One link of a small gripper takes the servo's torque and swings a finger with it. Please design that link.

The datum is its pivot on the palm, with x toward the finger's pivot, 41 mm away. Both pivots are M3 screws. A pinion 3 mm thick, in the link's own plane, drives it. The pinion has teeth of a ten-tooth wheel: module 1.25, pressure angle 25°, stub form with an addendum of 0.85 module. Its centre is 16.875 mm from the datum, at 190° from x when the link is at mid stroke. The link swings 13° to either side.

The pinion pushes with 20 N at the pitch circle in normal use and with 61 N if the servo stalls. There is no lubrication. Five a year.

The centre distance settles the wheel: 2 × 16.875 / 1.25 = 27 teeth in all, so 17 here. The teeth are the weak place.

At its foot a tooth is 2.3 mm thick and 1.9 mm high. With the whole force at its tip, 20 N gives 6 × 20 × 1.94 / (3 × 2.31²) = 14.5 MPa, and a stall gives 44 MPa. Acetal yields at about 65 MPa, doesn't chip and runs dry on aluminium or plastic, so the link is cut from 3 mm acetal sheet by laser.

Teeth and arm are one piece. The arm is a plain slot shape, 10 mm wide. The sector sits round the palm pivot, opposite the arm, and has twelve teeth, of which the stroke uses at most five. Round roots spare the corners, and 0.1 mm of backlash allows for the cut. Both pivots are drilled to 3.1 mm to run on their screws.

CAD program (build123d, mm):

```python
"""Geared link."""

import math
from build123d import *

SHEET_T = 3
LINK_W = 10
OUTER_L = 41
PIVOT_HOLE = 3.1
MODULE, PRESSURE_ANGLE, BACKLASH = 1.25, 25, 0.1
ADDENDUM, FLANK_DEPTH, DEDENDUM = 0.85 * MODULE, 0.7 * MODULE, 1.1 * MODULE  # stub teeth
LINK_WHEEL = 17
LINK_TEETH = 12


def polar(r, angle, z=0):
    return Vector(r * math.cos(math.radians(angle)), r * math.sin(math.radians(angle)), z)


def row(count, pitch):
    return [(k - (count - 1) / 2) * pitch for k in range(count)]


def gear_sector(wheel, teeth, turn):
    """So many of a wheel's involute teeth, spread evenly about turn, with round roots."""
    pitch_r, step = MODULE * wheel / 2, 360 / wheel
    base, tip = pitch_r * math.cos(math.radians(PRESSURE_ANGLE)), pitch_r + ADDENDUM
    foot = max(base, pitch_r - FLANK_DEPTH)

    def involute(r):
        angle = math.acos(base / r)
        return math.tan(angle) - angle

    def flank(middle, side):
        half = (math.pi * MODULE - BACKLASH) / 4 / pitch_r + involute(pitch_r)
        return [polar(r, middle + side * math.degrees(half - involute(r))) for r in (foot, pitch_r, tip)]

    middles = [turn + offset for offset in row(teeth, step)]
    with BuildSketch() as sector:
        with BuildLine():
            for middle in middles:
                ThreePointArc(*flank(middle, -1))
                Line(flank(middle, -1)[-1], flank(middle, 1)[-1])
                ThreePointArc(*flank(middle, 1))
            for middle in middles[:-1]:
                ThreePointArc(flank(middle, 1)[0], polar(pitch_r - DEDENDUM, middle + step / 2), flank(middle + step, -1)[0])
            Polyline(flank(middles[-1], 1)[0], (0, 0), flank(middles[0], -1)[0])
        make_face()
    return sector.sketch


length = OUTER_L
sector = gear_sector(LINK_WHEEL, LINK_TEETH, 180)

with BuildPart() as part:
    with BuildSketch():
        with Locations((length / 2, 0)):
            SlotCenterToCenter(length, LINK_W)
        if sector:
            add(sector)
        with Locations((0, 0), (length, 0)):
            Circle(PIVOT_HOLE / 2, mode=Mode.SUBTRACT)
    extrude(amount=SHEET_T)

result = part.part
```
